A 1.2 m mast rises from a robot's 5 mm plastic deck, and the deck alone would crack round its foot. This part lies under the deck and takes the mast's load.

Datum: the mast's axis, x forward. The mast is 25.4 mm square, passes through the deck and stands on this part; its core is tapped M6 from below. A foot bracket on each side sends an M6 screw down at x = 0, y = ±26.7. Four M4 screws come down through the deck at x = -35 and 47, y = ±58. Cables pass the deck through a 26 mm hole at x = -30, y = 0.

Walls under the deck have their faces at x = -49 and x = 61. The loaded arm bends the mast forward with 10 N m. Five a year.

The part has to hold threads and spread a bending load, so it is aluminium: 6061-T6 plate, 6 mm thick, laser-cut, then drilled and tapped.

The mast tips about its front edge, about 12 mm from the screws. So 10 N m pulls 10/0.012, some 800 N, shared by three M6 screws. The two bracket screws are tapped into the plate, where 6 mm of thread carries its 280 N easily and no nut has to be held under the deck. The middle hole is 6.6 mm clear, because that screw goes up into the mast.

The plate is 106 x 140 mm, which leaves 2 mm to each wall and puts the four tapped M4 holes near its corners, well out from the mast. Between them the sides are cut in to y = ±42, with 10 mm radii; nothing fastens there, and it saves about 50 g. The 26 mm cable hole repeats the deck's.

The part in OpenSCAD (millimetres):

```openscad
// Backing plate.

$fn = 96;

CLEAR_6 = 6.6;  // clearance hole
BACKING_X = [-47, 59];
BACKING_HALF = 70;
BACKING_T = 6;
BACKING_WAIST = [-22, 34, 42];
BACKING_BOLTS = [for (x = [-35, 47], y = [-58, 58]) [x, y]];
CABLE_HOLE_X = -30;
CABLE_HOLE = 26;
MAST = 25.4;
MAST_HALF = MAST / 2;
GUSSET_HOLE = 14;

module patch(x0, x1, y0, y1, r) {
    translate([x0 + r, y0 + r])
        offset(r = r)
            square([x1 - x0 - 2 * r, y1 - y0 - 2 * r]);
}

module spots(d, points) {
    for (p = points)
        translate(p)
            circle(d = d);
}

GUSSET_BOLTS = [for (side = [-1, 1]) [0, side * (MAST_HALF + GUSSET_HOLE)]];

linear_extrude(BACKING_T)
    difference() {
        patch(BACKING_X[0], BACKING_X[1], -BACKING_HALF, BACKING_HALF, r = 6);
        for (side = [0, 1])
            mirror([0, side])
                patch(BACKING_WAIST[0], BACKING_WAIST[1], BACKING_WAIST[2], 2 * BACKING_HALF, r = 10);
        spots(CABLE_HOLE, [[CABLE_HOLE_X, 0]]);
        spots(CLEAR_6, [[0, 0]]);
        spots(6, GUSSET_BOLTS);
        spots(4, BACKING_BOLTS);
    }
```
